Six rollers guide the mast stage and fork carriage of each truck, and each needs a fixed journal: 900 a year. The journal stands on a steel plate, 15 or 25 mm thick, with a 40.2 mm hole. Other rollers run behind the 15 mm plate, so nothing may stand out of its back. The roller's inner ring has a 40 mm bore and is 28 mm wide; its tread is centred 17.7 mm from the ring's inner face. Outside the ring come a 1 mm shim and a 7.4 mm plastic disc, both 48 mm in diameter, held by one M6 countersunk screw on the axis. The disc slides on a rail 43 mm from the plate's face with 0.5 mm of play. The roller presses with up to 16 kN.

The journal is permanent, so I weld it on, and that rules out a medium-carbon steel. S355 bar, turned, welds well and is strong enough. At the root of the 40 mm seat, 16 kN × 17.7 mm is 283 N m, or 45 MPa.

A 10 mm long tail, 40 mm in diameter, centres the stub in the plate's hole. In the thinner plate it ends 5 mm short of the back, clear of the rollers there.

A 52 mm collar sits on the plate, gives the weld its edge and stops the ring. The lengths add up to the 43 mm gap: 6 mm collar, 28.1 mm seat, 1 mm shim, 7.4 mm disc and 0.5 mm play. The seat is 0.1 mm longer than the ring, so the disc's screw never squeezes the bearing. It is 0.01 mm over size in diameter, which keeps the ring from creeping.

The end has an M6 thread, 14 mm deep.

CAD program (CadQuery, mm):

```python
"""Stub."""

import math
import cadquery as cq


def tan(a):
    return math.tan(math.radians(a))


PITCH = {3: 0.5, 4: 0.7, 5: 0.8, 6: 1, 8: 1.25, 10: 1.5, 12: 1.75, 16: 2, 20: 2.5}
TAP_DRILL = {3: 2.5, 4: 3.3, 5: 4.2, 6: 5, 8: 6.8, 10: 8.5, 12: 10.2, 16: 14, 20: 17.5}
ROLLER_BORE = 40
STUB_COLLAR = 6
STUB_L = 34.1


def blind_thread(d, depth, at, drilled=0):
    """A tapped hole; its drill goes at least three pitches deeper and ends in a point."""
    r, deep = TAP_DRILL[d] / 2, max(drilled, depth + 3 * PITCH[d])
    return (
        cq.Workplane("XZ", origin=at)
        .polyline([(0, 0), (d / 2, 0), (d / 2, -depth), (r, -depth), (r, -deep), (0, -deep - r / tan(59))])
        .close()
        .revolve(360, (0, 0), (0, 1))
    )


r = ROLLER_BORE / 2
stub = (
    cq.Workplane("XZ")
    .polyline([
        (0, -10),
        (r - 2, -10),
        (r, -8),
        (r, 0),
        (26, 0),
        (26, STUB_COLLAR),
        (r + 0.005, STUB_COLLAR),
        (r + 0.005, STUB_L - 1),
        (r - 1, STUB_L),
        (0, STUB_L),
    ])
    .close()
    .revolve(360, (0, 0), (0, 1))
    .cut(blind_thread(6, 14, (0, 0, STUB_L)))
)

result = stub
```
